The lower end of a lift's ball screw runs in this piece, which also stops the lift at the bottom. Datum: screw axis, z = 0 at the underside.

- Two angular contact bearings, 12 x 28 x 8 mm, put in from above; their top face is at z = 20.2. A ring of 46 mm diameter with screws on a 38 mm circle clamps them.
- A lock nut's 17 mm nose reaches up to them from below.
- Screw thrust: 540 N both ways.
- Seat in the column: back at y = 31, sides 61.1 mm apart, with 5.5 mm holes at x = ±24, z = 5 and 15.
- A rubber buffer of 20 mm diameter with an M6 stud stands at y = -41, its foot at z = 25. It is pressed down with up to 1.2 kN.
- Slides pass beyond x = ±23 in front of y = -31; a plate passes at y = -55.
- 100 a year.

The buffer's 1.2 kN governs, since it acts 72 mm in front of the seat. I mill the block from 6061, 20 mm thick, with bearings and buffer in one piece. The moment of 86 N m goes into four M5 screws in the back edge; the upper two take about 2.6 kN each. Across the bearing bore, the weakest section, 49 N m gives about 25 MPa.

The body is 61 x 60 mm. A nose 20 mm wide carries the buffer forward between the slides, and 7 mm fillets lead into it. It ends 4 mm short of the passing plate. A 5 mm pad lifts the buffer to its height and gives the M6 thread its depth.

The 28 mm bore is 15.8 mm deep for 16 mm of bearings. They stand 0.2 mm proud, so the ring clamps them and not the block. A 24 mm hole below leaves a lip that touches only the outer ring and clears the nut's nose. The block is anodised.

CAD program (build123d, mm):

```python
"""Bearing block."""

import math
from build123d import *

SPINE_BACK = 97
SPINE_WALL = 4
SCREW_Y = 62
SUPPORT_T = 20
MOUNT = (61, 60)
SUPPORT_SCREWS = [(x, z) for x in (-24, 24) for z in (5, 15)]
PROUD = 0.2  # bearings stand this far out of their bores, for the retainer to clamp
BUFFER_Y = 21
BUFFER_D = 20
BUFFER_PAD = 5
RETAINER_PCD = 38
SUPPORT_BEARING = (12, 28, 8)
UP = (0, 0, 1)
BACK = (0, 1, 0)
RIGHT = (1, 0, 0)
LOW, HIGH = (Align.CENTER, Align.CENTER, Align.MIN), (Align.CENTER, Align.CENTER, Align.MAX)


def seat(at, way=UP):
    """A place on a face; its z points out of the face."""
    return Location(Plane(at, x_dir=BACK if abs(way[0]) > 0.99 else Vector(RIGHT) - Vector(way) * Vector(way).X, z_dir=way))


def on(points, z, way=UP):
    return [seat((x, y, z), way) for x, y in points]


def facing(points, y, way):
    return [seat((x, y, z), way) for x, z in points]


def circle_of(pcd, count, start=0, at=(0, 0)):
    return [(at[0] + pcd / 2 * math.cos(math.radians(start + 360 * k / count)), at[1] + pcd / 2 * math.sin(math.radians(start + 360 * k / count))) for k in range(count)]


def bore(places, d, depth):
    with Locations(*places):
        Cylinder(d / 2, depth, align=HIGH, mode=Mode.SUBTRACT)


def lead_in(places, d, size=0.5):
    with Locations(*places):
        Cone(d / 2, d / 2 + size, size, align=HIGH, mode=Mode.SUBTRACT)


def boss(places, d, height):
    with Locations(*places):
        Cylinder(d / 2, height, align=LOW)


TAP_M6 = 16
SEAT_Y = SPINE_BACK - SPINE_WALL
MOUNT_BACK = SEAT_Y - SCREW_Y
MOUNT_AT, MOUNT_FRONT = (0, MOUNT_BACK - MOUNT[1] / 2), MOUNT_BACK - MOUNT[1]
RETAINER_SCREWS = circle_of(RETAINER_PCD, 4)

top = on([(0, 0)], SUPPORT_T)
with BuildPart() as support:
    with BuildSketch() as outline:
        with Locations(MOUNT_AT):
            RectangleRounded(*MOUNT, 3)
        with Locations((0, BUFFER_Y - SCREW_Y + BUFFER_D / 2)):
            SlotOverall(2 * BUFFER_D, BUFFER_D, rotation=90)
        fillet(outline.vertices().filter_by(lambda v: abs(v.X) < BUFFER_D / 2 + 1 and abs(v.Y - MOUNT_FRONT) < 0.01), 7)
    extrude(amount=SUPPORT_T)
    boss(on([(0, BUFFER_Y - SCREW_Y)], SUPPORT_T), BUFFER_D, BUFFER_PAD)
    bore(top, SUPPORT_BEARING[1], 2 * SUPPORT_BEARING[2] - PROUD)
    lead_in(top, SUPPORT_BEARING[1])
    bore(top, SUPPORT_BEARING[1] - 4, SUPPORT_T)
    bore(on(RETAINER_SCREWS, SUPPORT_T), 3, 9)
    bore(on([(0, BUFFER_Y - SCREW_Y)], SUPPORT_T + BUFFER_PAD), 6, TAP_M6)
    bore(facing(SUPPORT_SCREWS, MOUNT_BACK, BACK), 5, 11)

result = support.part
```
